- Second shaft of the gearbox that charges a circuit breaker's closing springs: a worm wheel drives it, and it drives a spur gear.
- Datum: the flange face of the first bearing bush. Sizes in mm along the axis.
- Bushes: bore 6, each 4 long, outward from 0 and from 12.
- Driven gear: 68 teeth, module 0.8, 20° pressure angle, from 0.1 to 4.6, its axis 34 away. It must turn at a quarter of this shaft's speed.
- Worm wheel: bronze, bore 8, 6.8 wide, with the worm's axis at 8.5. Its keyway is 1 deep, for a key 2 x 2 x 6.
- Torque: 1 N m at most, from a peak of 12 N m at the output through 12:1. Speed 180 rpm.
- Life: 12,500 chargings of 12 turns, greased, under a cover.
- 4,000 a year.

A quarter of the speed on 68 teeth asks for a pinion of 17 teeth. At module 0.8 its root is only 11.6 mm in diameter. A loose pinion on the 8 mm seat would keep 1.8 mm under its teeth, and 0.8 mm over a keyway. The teeth are therefore cut on the shaft itself.

- The pinion is 5 mm wide for a gear of 4.5 mm, so end play hardly narrows the contact. The tooth force is 1 N m / 6.8 mm = 147 N.
- Its end face locates the worm wheel, which fills the seat up to the second bush.
- The seat is 7.99 mm in diameter, a close fit. Its keyway is 1.2 mm deep. The key passes 1 N m / 4 mm = 250 N.
- The journals are 5.94 mm in diameter and 4 mm long. Between their shoulders the shaft measures 11.8 mm, which leaves 0.2 mm of end play.

The shaft is turned from 42CrMo4, hobbed, and nitrided against tooth wear. Journals and seat are ground.

CAD program (CadQuery, mm):

```python
"""Lay shaft. Its pinion is cut on it, from z = 0, which lies 0.1 from the first bush's flange face, toward the second bush."""

from math import acos, cos, degrees, pi, radians, sin, tan
import cadquery as cq


def polar(radius, angle):
    return (radius * cos(radians(angle)), radius * sin(radians(angle)))


run = 0.06
slip = 0.2  # end play between the bushes
motor_plate_thickness = 3
pin_d = 8
journal_fit = 0.01  # h6, taken off the seat of the keyed worm wheel
lay_pinion_teeth, lay_pinion_module, lay_pinion_width = 17, 0.8, 5
gear_backlash = 0.08
motor_plate_y = -68.5
small_bush_bore = 6
bush_flange = 1
gearbox_y, gearbox_gap = motor_plate_y - motor_plate_thickness, 14
gears_y, gears_span = gearbox_y - bush_flange - slip / 2, gearbox_gap - 2 * bush_flange - slip
gear_journal_d, gear_journal_length = small_bush_bore - run, 4
worm_wheel_width = gears_span - lay_pinion_width
key_width = 2
key_length = 6
key_depth = 1.2
motor_y = gears_y - gears_span + worm_wheel_width / 2
edge = 0.3


def involute(teeth, module):
    """The section of a gear of 20 degrees, with a tooth on +x."""
    pitch = module * teeth / 2
    base, root, tip = pitch * cos(radians(20)), pitch - 1.25 * module, round(2 * (pitch + module), 1) / 2

    def half(radius):
        slope = acos(min(base / radius, 1))
        return degrees(pi / (2 * teeth) - gear_backlash / (2 * pitch) + tan(radians(20)) - radians(20) - tan(slope) + slope)

    low = max(base, root)
    step = 360 / teeth
    shape = cq.Workplane("XY").moveTo(*polar(root, -half(low)))
    for i in range(teeth):
        a = i * step
        shape = (
            shape.lineTo(*polar(low, a - half(low)))
            .threePointArc(polar(pitch, a - half(pitch)), polar(tip, a - half(tip)))
            .threePointArc(polar(tip, a), polar(tip, a + half(tip)))
            .threePointArc(polar(pitch, a + half(pitch)), polar(low, a + half(low)))
            .lineTo(*polar(root, a + half(low)))
            .threePointArc(polar(root, a + step / 2), polar(root, a + step - half(low)))
        )
    return shape.close()


journals = (
    cq.Workplane("XY", origin=(0, 0, -gear_journal_length))
    .circle(gear_journal_d / 2)
    .extrude(gears_span + 2 * gear_journal_length)
    .faces("<Z or >Z")
    .edges()
    .chamfer(edge)
)
body = cq.Workplane("XY").circle((pin_d - journal_fit) / 2).extrude(gears_span)
pinion = involute(lay_pinion_teeth, lay_pinion_module).extrude(lay_pinion_width)
keyway = (
    cq.Workplane("YZ", origin=(pin_d / 2 - key_depth, 0, gears_y - motor_y))
    .slot2D(key_length, key_width, 90)
    .extrude(key_depth)
)

shaft = journals.union(body).union(pinion).cut(keyway)

result = shaft
```
